Lower half of a drone's nose, which carries the camera; 60 a year. Positions are mm ahead of the aircraft's centre, ± across, and height above the arm plane.

It rests on four M4 posts, tops at height 94: 234 and 262 ahead, ±34. The body shell below falls from height 96 at 186 ahead to 52 at 272, then steeply to 36 at 278. The upper half meets it at height 68, is 110 wide and ends 415 ahead; its screw bosses stand at 401, ±42 and 305, ±34, for 2.9 mm screws from below.

A 200 g camera gimbal, 44 across, hangs at 378 with its top at height 36: M3 threads at ±14, lead in the middle. Two rangefinders, 26 × 16, have screws at ±18: one looks forward from 368 at height 84, the other down at 328, its flange at height 46.

Rain, and landing shocks of 10 g.

The tray joins an outer skin, a raised shelf and several mounts, with undercuts between them. At 60 a year I print it in one piece from PA12 powder.

The skin is 2.2 mm thick. The posts stand well above the floor, so a shelf 5 mm thick lies on them, and a 3 mm web on each side leads its load down into the floor. The camera hangs about 130 mm ahead of the posts' middle: 0.2 kg × 10 × 9.81 × 0.13 = 2.6 N m in a hard landing, which the two deep webs take on edge.

Where the tray passes the shell it is cut back with 0.8 mm of clearance, so the two don't rub.

The floor has a 12 mm hole for the gimbal's lead and a 27 × 17 mm opening for the downward beam, with bosses 8 mm high beside it. An 8 mm thick wall holds the forward rangefinder. Both rangefinders use thread-forming screws in 2.3 mm holes.

The part in CadQuery (millimetres):

```python
"""Nose tray. The lower half of the nose. Its shelf lies on four posts that rise through the shell."""

import cadquery as cq

CLEARANCE = {3: 3.4, 4: 4.5, 5: 5.5}

PLATE_T = 3
PLATE_GAP = 60
BELLY = -PLATE_GAP / 2 - PLATE_T
SKIN = 2
ROOF = 96
SHELL_R = 14
SHELL_GAP = 0.8
SHELL_FRONT = [(-284, BELLY), (-186, BELLY), (-186, ROOF), (-276.2976, 49.8012)]  # y, z
NOSE_R = 4
NOSE_SCREWS = [(x, y) for x in (-34, 34) for y in (-262, -234)]
NOSE_W, NOSE_BACK, NOSE_FRONT, NOSE_FLOOR, NOSE_SEAM, NOSE_WALL = 110, 213, 415, 36, 68, 2.2
SHELF_T = 5
NOSE_BOSSES = [(42, -401), (-42, -401), (34, -305), (-34, -305)]
NOSE_RIB_X, NOSE_RIB_D, NOSE_RIB_Z = 42, 7, NOSE_FLOOR + 6
GIMBAL_Y = -378
GIMBAL_SCREW = 14
LIDAR, LIDAR_SCREW, LIDAR_AHEAD, LIDAR_DOWN = (26, 16, 16), 18, (-368, 84), -328


def block(xs, ys, zs):
    size = [b - a for a, b in (xs, ys, zs)]
    return cq.Workplane("XY", origin=(xs[0], ys[0], zs[0])).box(*size, centered=False)


def nose_body(inset=0):
    """The nose below the seam with its edges rounded, shrunk evenly by the inset."""
    half = NOSE_W / 2 - inset
    return (
        block((-half, half), (inset - NOSE_FRONT, -NOSE_BACK - inset), (NOSE_FLOOR + inset, NOSE_SEAM))
        .edges("|Z or <Z")
        .fillet(NOSE_R - inset)
    )


def nose_outside():
    """Two ribs run down the front across the seam."""
    ribs = (
        cq.Workplane("XY", origin=(0, 0, NOSE_RIB_Z))
        .pushPoints([(side * NOSE_RIB_X, 1.5 - NOSE_FRONT) for side in (1, -1)])
        .circle(NOSE_RIB_D / 2)
        .extrude(NOSE_SEAM - NOSE_RIB_Z)
    )
    return nose_body().union(ribs)


floor, shelf = NOSE_FLOOR + NOSE_WALL, ROOF - SKIN

# The front of the shell, with clearance
shell = (
    cq.Workplane("YZ")
    .polyline(SHELL_FRONT)
    .close()
    .offset2D(SHELL_GAP, "intersection")
    .extrude(NOSE_W / 2 + 5, both=True)
    .edges(cq.selectors.NearestToPointSelector((0, -277, 50)))
    .fillet(SHELL_R + SHELL_GAP)
)

tray = nose_outside().cut(nose_body(NOSE_WALL))
for x in (42, -45):
    side = (
        cq.Workplane("YZ", origin=(x, 0, 0))
        .polyline([(-360, floor - 1), (-224, floor - 1), (-224, shelf + SHELF_T), (-280, shelf + SHELF_T)])
        .close()
        .extrude(3)
    )
    tray = tray.union(side)
tray = (
    tray.union(block((-45, 45), (-272, -224), (shelf, shelf + SHELF_T)))
    .union(block((-24, 24), (LIDAR_AHEAD[0], LIDAR_AHEAD[0] + 8), (floor - 1, LIDAR_AHEAD[1] + 8)))
    .cut(shell)
)

top_plane = cq.Workplane("XY", origin=(0, 0, shelf + SHELF_T))
floor_plane = cq.Workplane("XY", origin=(0, 0, floor))
lidar_plane = cq.Workplane("XY", origin=(0, LIDAR_DOWN, floor + 8))
ahead_plane = cq.Workplane("XZ", origin=(0, *LIDAR_AHEAD))
lidar_screws = [(-LIDAR_SCREW, 0), (LIDAR_SCREW, 0)]

tray = (
    tray.copyWorkplane(top_plane)
    .pushPoints(NOSE_SCREWS)
    .circle(CLEARANCE[4] / 2)
    .cutBlind(-SHELF_T)
    .copyWorkplane(floor_plane)
    .pushPoints([*NOSE_BOSSES, (GIMBAL_SCREW, GIMBAL_Y), (-GIMBAL_SCREW, GIMBAL_Y)])
    .circle(CLEARANCE[3] / 2)
    .cutBlind(-NOSE_WALL)
    .copyWorkplane(floor_plane)
    .pushPoints([(0, GIMBAL_Y)])
    .circle(12 / 2)
    .cutBlind(-NOSE_WALL)
    .copyWorkplane(floor_plane)
    .pushPoints([(0, LIDAR_DOWN)])
    .rect(LIDAR[0] + 1, LIDAR[1] + 1)
    .cutBlind(-NOSE_WALL)
    .copyWorkplane(lidar_plane)
    .pushPoints(lidar_screws)
    .circle(3.5)
    .extrude(-9)
    .copyWorkplane(lidar_plane)
    .pushPoints(lidar_screws)
    .circle(2.3 / 2)
    .cutBlind(-9)
    .copyWorkplane(ahead_plane)
    .pushPoints(lidar_screws)
    .circle(2.3 / 2)
    .cutBlind(-8)
)

result = tray
```
